- Holds the slurry outlet at the rear of an underwater robot and takes the drag of the shore hose. Datum: the outlet's axis, which is level and points rearward.
- Outlet: a G3 nipple, 87.9 mm over its thread, passes through. A 102 mm collar in front and a coupling behind pinch this part; the nipple's plain length between the threads is 7 mm.
- Hull: 304 sheet that slopes up forward at 48°. Under this part's front face the slope lies 156 mm below the axis.
- Two braces stand 140 mm apart, one at each side, and end 43 mm below the axis.
- A 4 mm tongue from the deck meets the front face 71 mm below the axis.
- Load: 2.9 kN rearward on the axis.
- Crews handle hoses here.
- 60 a year, for wet use.

The outlet needs a wall to be clamped against, so the support is one upright plate, laser-cut from 8 mm 304 and welded to hull, braces and tongue. At 8 mm it is thicker than the nipple's 7 mm plain length, so collar and coupling pinch it before the threads run out.

The hole is 88.5 mm, 0.6 mm over the thread. The plate is 140 mm wide to fill the space between the braces, and 218 mm high, from the slope to 62 mm above the axis. Its foot is cut square: the front edge meets the slope, and the wedge behind takes weld.

Bending is worst just above the braces, where 2.9 kN acts on 35 mm. The hole takes 54 mm of the width there, and the remaining 86 mm see 111 MPa. The top corners are rounded to 12 mm and the plate is tumbled, for hands and hoses.

The model, in CadQuery:

```python
"""Hose support, drawn flat: Z is the outlet's axis but points forward, Y is up, and the front face lies at z = 8.

The constants are places on the robot, with X forward and Z up from the ground.
"""

import math
import cadquery as cq

G3 = (87.884, 2.309, 85.5)
HULL_X = 297
HULL_L = 936
HULL_REAR = HULL_X - HULL_L / 2
EAVE_Z = 460
HIP_ANGLE = 48
HIP_SIN, HIP_COS = math.sin(math.radians(HIP_ANGLE)), math.cos(math.radians(HIP_ANGLE))
SUPPORT_X, SUPPORT_W, SUPPORT_TOP, SUPPORT_T, OUTLET_Z = -147, 140, 705, 8, 643  # x is its front face
SUPPORT_FOOT = EAVE_Z + (SUPPORT_X - HULL_REAR) * HIP_SIN / HIP_COS
FITTING_PLAY = 0.6

support = (
    cq.Workplane("XY", origin=(0, SUPPORT_FOOT - OUTLET_Z, 0))
    .box(SUPPORT_W, SUPPORT_TOP - SUPPORT_FOOT, SUPPORT_T, centered=(True, False, False))
    .edges("|Z and >Y")
    .fillet(12)
    .faces(">Z")
    .workplane(origin=(0, 0, 0))
    .hole(G3[0] + FITTING_PLAY)
)

result = support
```
